A pool cleaner walks on bristles, and this ring carries them round its rim. The bristles are bought 0.4 mm nylon, stapled in folded bundles 3.7 mm thick. They reach the floor 22 mm below the ring's underside and lean 12°, tips to the rear. The ring is pressed up between ribs in a cover, which grip a band 15.3 mm wide and 10 mm high, 388 by 152 mm outside, with corner radii of 45 mm behind and 77 mm in front. Eight stop strips on the body inside it, 20 mm long, lie level with the ring's underside at x ±49 and ±90, front and rear. They stand 3.7 mm out from the body's wall. Their outer edges lie 1.4 mm inside the band in the rear and 4.4 mm in front, and they must keep the ring from dropping out. It works in chlorinated water; 30,000 are needed a year.

I mould the ring in PP, as a solid band, because a staple needs solid plastic to bite into. Each tuft sits in a blind hole 3.6 mm across, slightly tighter than its bundle, and 7.2 mm deep. In a 10 mm band that leaves about 2.6 mm above the hole.

Two staggered rows, 6.6 mm apart with a pitch of 6.8 mm, take about 270 tufts and leave 3 mm between holes along a row. The mouths are shifted 0.8 mm to the rear, so that each leaning hole is centred half way down its depth.

All holes lean the same way, so the ring lies tipped by 12° in the mould and the core pins pull straight out. Eight tabs, 4 mm thick, reach in over the stop strips. Their ends slope by 15°, 3° more than the pull, so that they release too.

CAD program (CadQuery, mm):

```python
"""Brush ring. A solid band with two rows of leaning tuft holes. z = 0 is its underside."""

import math
import cadquery as cq

DRAFT = 0.75
SLOPE = math.tan(math.radians(DRAFT))
RIM_X, RIM_REAR, RIM_FRONT, RIM_Z = 197, 70, -88, 22
RIM_FRONT_R = 80
RING_INSET, RING_W, RING_REAR_R, RING_TOP, RING_TAB_T = 3.1, 15.3, 48, 32, 4
TUFT_ROWS = (7.5, 14.1)
TUFT_PITCH = 6.8
TUFT_ROOT_D = 3.6
LEAN = 12
TUFT_DEPTH = 2 * TUFT_ROOT_D  # every tuft stands on the floor of a blind hole
AXIS_Y = -7.5
BODY_Y = 54
STRIPS = (-90, -49, 49, 90)
STRIP_L = 20


def drafted(rise):
    return abs(rise) * SLOPE


def tan(degrees):
    return math.tan(math.radians(degrees))


def pad(x, y, w, d, height, taper=1):
    """A block that is w by d at z = 0 and narrows toward its top by the draft (taper -1: it widens)."""
    less = taper * drafted(height)
    return (
        cq.Workplane("XY", origin=(x, y, 0))
        .rect(w, d)
        .workplane(offset=height)
        .rect(w - 2 * less, d - 2 * less)
        .loft(ruled=True)
    )


def ring_plan(z, inset):
    """The ring's plan: tight corners behind, wide ones in front."""
    middle = (RIM_REAR + RIM_FRONT) / 2
    plan = cq.Face.makePlane(RIM_REAR - RIM_FRONT - 2 * inset, 2 * (RIM_X - inset), (0, middle, z))
    plan = plan.fillet2D(RIM_FRONT_R - inset, [v for v in plan.Vertices() if v.Center().y < middle])
    rear = max(v.Center().y for v in plan.Vertices())
    plan = plan.fillet2D(RING_REAR_R - inset, [v for v in plan.Vertices() if v.Center().y > rear - 1e-3])
    return plan.outerWire()


def ring_block(inset, top_inset, height):
    """The ring's plan, drawn up from one inset at z = 0 to another at the top."""
    return cq.Workplane(obj=cq.Solid.makeLoft([ring_plan(0, inset), ring_plan(height, top_inset)], True))


def tuft_hole():
    """A blind, cored hole along z from its mouth."""
    root_r, mouth = TUFT_ROOT_D / 2, -1.2
    return (
        cq.Workplane("XZ")
        .polyline([(0, TUFT_DEPTH), (root_r, TUFT_DEPTH), (root_r + drafted(TUFT_DEPTH - mouth), mouth), (0, mouth)])
        .close()
        .revolve(360, (0, 0, 0), (0, 1, 0))
    )


def tuft_places():
    """Where the ring's tufts leave its underside."""
    places = []
    for row, inset in enumerate(TUFT_ROWS):
        line = ring_plan(0, inset)
        count = int(line.Length() / TUFT_PITCH)
        points = line.positions([(k + row / 2) / count for k in range(count)])
        places += [(p.x, p.y + TUFT_DEPTH / 2 * tan(LEAN)) for p in points]
    return places


high, inner, back = RING_TOP - RIM_Z, RING_INSET + RING_W, tan(LEAN + 3)
ring = ring_block(RING_INSET, RING_INSET + drafted(high), high).cut(ring_block(inner, inner - drafted(high), high))

# Tabs that lie over the lower body's stop strips
for side, wall in ((1, RIM_REAR - inner), (-1, RIM_FRONT + inner)):
    tip, root = AXIS_Y + side * (BODY_Y + 0.6), wall + side * 0.5
    tab = (
        cq.Workplane("YZ")
        .polyline([
            (root, 0),
            (tip, 0),
            (tip + side * back * RING_TAB_T, RING_TAB_T),
            (root - side * back * (high - RING_TAB_T), RING_TAB_T),
            (root, high),
        ])
        .close()
        .extrude(RIM_X, both=True)
    )
    for x in STRIPS:
        ring = ring.union(pad(x, wall, STRIP_L, 2 * RING_W, high, taper=side).intersect(tab))

hole = tuft_hole().rotate((0, 0, 0), (1, 0, 0), LEAN).val()
tufts = cq.Workplane("XY").pushPoints(tuft_places()).eachpoint(lambda loc: hole.moved(loc))

result = ring.cut(tufts)
```
